- Closes the rear of a horizontal, water-cooled motor against splashed fluid; it comes off with the water connected. 200 a year.
- Datum: housing's rear face, positive toward the nose; angles from the top, clockwise seen from the rear.
- Housing: twelve M5 threads on a 240 mm circle, the first at the top. Two 6 mm dowels on the same circle, at -4° and -56°, stand out 6 mm. M6 heads on a 270 mm circle stay reachable.
- Water fittings: ±15°, radius 122 mm, 14 mm hexagons.
- Stator skirt: bore 226 mm, from +0.5. Jacket leaks arrive outside it.
- Turning parts: a 102 mm nut to +1, a 103 mm ring to +11, then a 127 mm disc. The ring throws fluid off at +4.
- Sensor bracket: from +5 forward, radius 66 to 101 mm.
- Cable glands, both on one side: M20x1.5 at -11.3°, radius 99 mm; M12x1.5 at -24.5°, radius 92 mm.

The water fittings stay put, so the cover must pass them. Two notches, 19.5 mm wide and open at the rim, clear the hexagons. The 225.8 mm spigot with its O-ring fits inside them and seals in the skirt.

The piece is a C45 ring, turned, milled and nickel-plated. It is 254 mm across, which leaves the M6 heads free.

No seal touches the spindle. The 110 mm bore narrows to 104 mm at -1, a dam for fluid running in. That leaves 0.5 mm round the 103 mm ring and still lets the nut through when the cover comes off. A 121 mm gutter from +3 to +6 catches what is thrown off. Three holes at the bottom drain the gutter, the motor's room and jacket leaks at this end. The skirt's floor lies lower than the room's drain, so up to 4 mm of fluid stays there in front of the spigot, 4 mm below the winding.

Between collar and spigot the front is open for 10 mm, which makes room for the sensor bracket. Two M6 threads jack the cover off against its O-ring.

CAD program (OpenSCAD, mm):

```openscad
// Rear cover.

$fn = 96;
eps = 0.01;

POINT = 140;  // drill point angle
EDGE = 0.5;  // usual chamfer
DOWEL_SLIP = 6.1;
GROOVE_W = 2.8;  // for an O-ring of 2 mm cord
BOTTOM = 180;  // where the drains lie

function evenly(count, first = 0) = [for (k = [0 : count - 1]) first + 360 * k / count];

PORT_R = 122;
PORT_ANGLE = 15;
COVER_D = 254;
COVER_T = 10;
COVER_BORE = 110;
COVER_SPIGOT_D = 225.8;  // seals in the stator frame's skirt; with its ring it passes the fittings at any turn of their hexagons
COVER_SPIGOT_BORE = 219;
COVER_SPIGOT_L = 10;
COVER_RING_ROOT = 223;
COVER_RING_Z = 6;
COVER_PCD = 240;
COVER_ANGLES = evenly(12);
COVER_SCREW_CLEARANCE = 5.5;  // M5
COVER_DOWEL_ANGLES = [-4, -56];
COVER_JACK_ANGLES = evenly(2, 75);
COVER_JACK_SCREW = 6;
NOTCH_W = 19.5;
NOTCH_DEPTH = 10.5;
MAZE_D = 104;
MAZE_AT = -1;
MAZE_COLLAR_D = 128;
GUTTER_D = 121;  // between the gaps; catches what the labyrinth ring throws off
GUTTER_AT = 4.5;
GUTTER_W = 3;
// diameter, radius, angle, depth; the last for the rear jacket ring
GUTTER_DRAIN = [4, 59, BOTTOM, COVER_T + GUTTER_AT];
CAVITY_DRAIN = [4, 107, BOTTOM, COVER_T + 0.5];
WEEP_DRAIN = [3, 115, BOTTOM - 5, COVER_T + 0.5];
// thread, radius, angle; either hexagon turns clear of the other
POWER_GLAND = [20, 99, -11.3];
SIGNAL_GLAND = [12, 92, -24.5];
FROM_REAR = [180, 0, 0];

// Half section of the turned piece, as (radius, z)
module section() {
    difference() {
        polygon([
            // outside
            [COVER_D / 2 - EDGE, -COVER_T],
            [COVER_D / 2, -COVER_T + EDGE],
            [COVER_D / 2, -EDGE],
            [COVER_D / 2 - EDGE, 0],
            [COVER_SPIGOT_D / 2, 0],
            [COVER_SPIGOT_D / 2, COVER_SPIGOT_L - EDGE],
            [COVER_SPIGOT_D / 2 - EDGE, COVER_SPIGOT_L],
            // inside
            [MAZE_D / 2 + EDGE, COVER_SPIGOT_L],
            [MAZE_D / 2, COVER_SPIGOT_L - EDGE],
            [MAZE_D / 2, MAZE_AT + EDGE],
            [MAZE_D / 2 + EDGE, MAZE_AT],
            [COVER_BORE / 2, MAZE_AT],
            [COVER_BORE / 2, -COVER_T + EDGE],
            [COVER_BORE / 2 + EDGE, -COVER_T]
        ]);
        // O-ring groove
        translate([COVER_RING_ROOT / 2, COVER_RING_Z - GROOVE_W / 2])
            square([COVER_D, GROOVE_W]);
        // gutter
        translate([0, GUTTER_AT - GUTTER_W / 2])
            square([GUTTER_D / 2, GUTTER_W]);
        // recess between spigot and collar
        translate([MAZE_COLLAR_D / 2, 0])
            square([(COVER_SPIGOT_BORE - MAZE_COLLAR_D) / 2, COVER_SPIGOT_L + eps]);
    }
}

// A blind hole along -z, with the drill's point under its depth
module drilled(d, depth) {
    rotate_extrude()
        polygon([
            [0, eps],
            [0, -depth - d / 2 / tan(POINT / 2)],
            [d / 2, -depth],
            [d / 2, eps]
        ]);
}

// A hole through the flange
module hole(d) {
    translate([0, 0, -COVER_T - eps])
        cylinder(d = d, h = COVER_T + 2 * eps);
}

module notch() {
    translate([0, 0, -COVER_T - eps])
        linear_extrude(NOTCH_DEPTH + eps)
            hull()
                for (x = [-NOTCH_W / 2, NOTCH_W / 2])
                    translate([x, 0])
                        circle(d = NOTCH_W);
}

module on_circle(pcd, angles, z = 0) {
    for (a = angles)
        rotate([0, 0, a])
            translate([pcd / 2, 0, z])
                children();
}

difference() {
    rotate_extrude($fn = 360)
        section();

    // notches round the fittings
    on_circle(2 * PORT_R + NOTCH_W, [-PORT_ANGLE, PORT_ANGLE])
        notch();

    on_circle(COVER_PCD, COVER_ANGLES)
        hole(COVER_SCREW_CLEARANCE);
    on_circle(COVER_PCD, COVER_DOWEL_ANGLES)
        hole(DOWEL_SLIP);
    on_circle(COVER_PCD, COVER_JACK_ANGLES)
        hole(COVER_JACK_SCREW);

    for (gland = [POWER_GLAND, SIGNAL_GLAND])
        on_circle(2 * gland[1], [gland[2]])
            hole(gland[0]);

    for (drain = [GUTTER_DRAIN, CAVITY_DRAIN, WEEP_DRAIN])
        on_circle(2 * drain[1], [drain[2]], -COVER_T)
            rotate(FROM_REAR)
                drilled(drain[0], drain[3]);
}
```
